Halfway up a robot's tower a wide sleeve ends and a narrower column begins. A split ring on the mast holds both covers and closes the step between them; this is its rear half. Datum: tower axis and the step's top; y rearward, z up, mm.

- Mast: 80 square. Its rear face has slots for M5 nuts at x ±20 and a 4 mm locating pin at x 0, z −33.
- Sleeve: inside radius 127 at z 0, 128.6 at z −22; M3 screws at z −12.
- Column: inside radius 109 above z 0; M3 screws at z +12.
- Both covers' screws lie 10° behind the side line, left and right.
- The front half meets it at y 0.
- Cables pass at both sides of the mast; cooling air rises through at least 5,000 mm².
- Visible from above; light covers, pushed by hand. 20 a year.

The ring needs a downward skirt, an upward spigot and a mast bracket in one piece, with screw bosses facing outward. I sinter it in PA12, which needs no tool for these opposed shapes, and paint it because the step shows.

A 4 mm web forms the step. The skirt below fits inside the sleeve and the spigot above inside the column; both walls are about 3 mm. Four pockets take brass M3 inserts, two for each cover.

A 5 mm pad lies flat on the mast's rear face. Two M5 screws hold it at z −33, and a 4.2 mm hole fits over the pin, which sets the height. The mast opening is 80.6 mm wide, so the sides do not bind.

The web is open at both sides of the mast for the cables, and a 76 × 40 mm window lies behind it. Together they give about 6,400 mm². The half stops 0.5 mm short of y 0, so that the mast and not the seam decides its place.

CAD program (CadQuery, mm):

```python
"""Collar rear. Here z runs up from the ground, and the step's top is at z 628."""

import math
import cadquery as cq

DOWEL_LOOSE = 4.2
MAST_W = 80
MAST_PORT = 20
WALL = 3
WIDE_SEAM = 1
SHOULDER_Z = 312
SLEEVE_TOP, SLEEVE_R0, SLEEVE_R1 = 628, 153, 130
COLUMN_R = 112
SEAM_ANGLE, SLEEVE_SCREW_Z, COLUMN_SCREW_Z = 10, 616, 640  # cover screws beside the side seams
COLLAR_Z, COLLAR_SCREW_Z, COLLAR_WEB = 585, 595, 4
COLLAR_WINDOW, COLLAR_WINDOW_AT, COLLAR_WINDOW_SHIFT = (40, 76), 72, 8
CLEAR = {5: 5.5}
SIDES = (1, -1)
SLEEVE_TAPER = (SLEEVE_R0 - SLEEVE_R1) / (SLEEVE_TOP - SHOULDER_Z)
MAST_PAD = 5  # thickness of a printed lug on the mast


def sleeve_r(z):
    return SLEEVE_R0 + (SLEEVE_R1 - SLEEVE_R0) * (z - SHOULDER_Z) / (SLEEVE_TOP - SHOULDER_Z)


def rounded_block(width, depth, radius, top):
    """A block with rounded upright edges, from the collar's foot up to a height."""
    return (
        cq.Workplane("XY", origin=(0, 0, COLLAR_Z))
        .box(width, depth, top - COLLAR_Z, centered=(True, True, False))
        .edges("|Z")
        .fillet(radius)
    )


# The rib on the mast between sleeve and column; its web's top is the step between them.
low, high, web = SLEEVE_SCREW_Z - 10, COLUMN_SCREW_Z + 10, SLEEVE_TOP - COLLAR_WEB
skirt, spigot = [sleeve_r(z) - WALL for z in (low, SLEEVE_TOP)], COLUMN_R - WALL

ring = (
    cq.Workplane("XZ")
    .polyline([
        (0, web),
        (skirt[1] - 2.5, web),
        (skirt[0] - 3, low),
        (skirt[0], low),
        (skirt[1], SLEEVE_TOP),
        (spigot, SLEEVE_TOP),
        (spigot, high - 1),
        (spigot - 1, high),
        (spigot - 3, high),
        (spigot - 3, SLEEVE_TOP),
        (0, SLEEVE_TOP),
    ])
    .close()
    .revolve(360, (0, 0, 0), (0, 1, 0))
)
ring = ring.union(rounded_block(MAST_W + 2 * MAST_PAD, MAST_W + 2 * MAST_PAD, MAST_PAD, web))
ring = ring.cut(rounded_block(MAST_W + 0.6, MAST_W, 1, high))

# cables and cooling air
for side in SIDES:
    ring = ring.cut(rounded_block(*COLLAR_WINDOW, 12, high).translate((side * COLLAR_WINDOW_AT, COLLAR_WINDOW_SHIFT, 0)))
ring = ring.cut(rounded_block(*COLLAR_WINDOW[::-1], 12, high).translate((0, COLLAR_WINDOW_AT, 0)))

# Bosses behind the rims, with pockets for M3 heat-set inserts behind the cover's holes
for r, z, taper in ((sleeve_r(SLEEVE_SCREW_Z), SLEEVE_SCREW_Z, SLEEVE_TAPER), (COLUMN_R, COLUMN_SCREW_Z, 0)):
    for angle in (SEAM_ANGLE, 180 - SEAM_ANGLE):
        x, y = math.cos(math.radians(angle)), math.sin(math.radians(angle))
        screw = cq.Workplane(cq.Plane(origin=(r * x, r * y, z), normal=(-x, -y, -taper)))
        ring = ring.union(screw.workplane(offset=WALL + 0.5).circle(5).extrude(8.5))
        ring = ring.cut(screw.workplane(offset=WALL).circle(2).extrude(7))

# Screw and dowel holes to the mast
lug = cq.Workplane("XZ", origin=(0, MAST_W / 2 + MAST_PAD, COLLAR_SCREW_Z))
ring = ring.cut(lug.pushPoints([(side * MAST_PORT, 0) for side in SIDES]).circle(CLEAR[5] / 2).extrude(MAST_PAD))
ring = ring.cut(lug.circle(DOWEL_LOOSE / 2).extrude(MAST_PAD))

# The rear half, behind the seam
front = cq.Workplane("XZ", origin=(0, WIDE_SEAM / 2, SLEEVE_TOP)).rect(400, 200).extrude(200)
result = ring.cut(front)
```
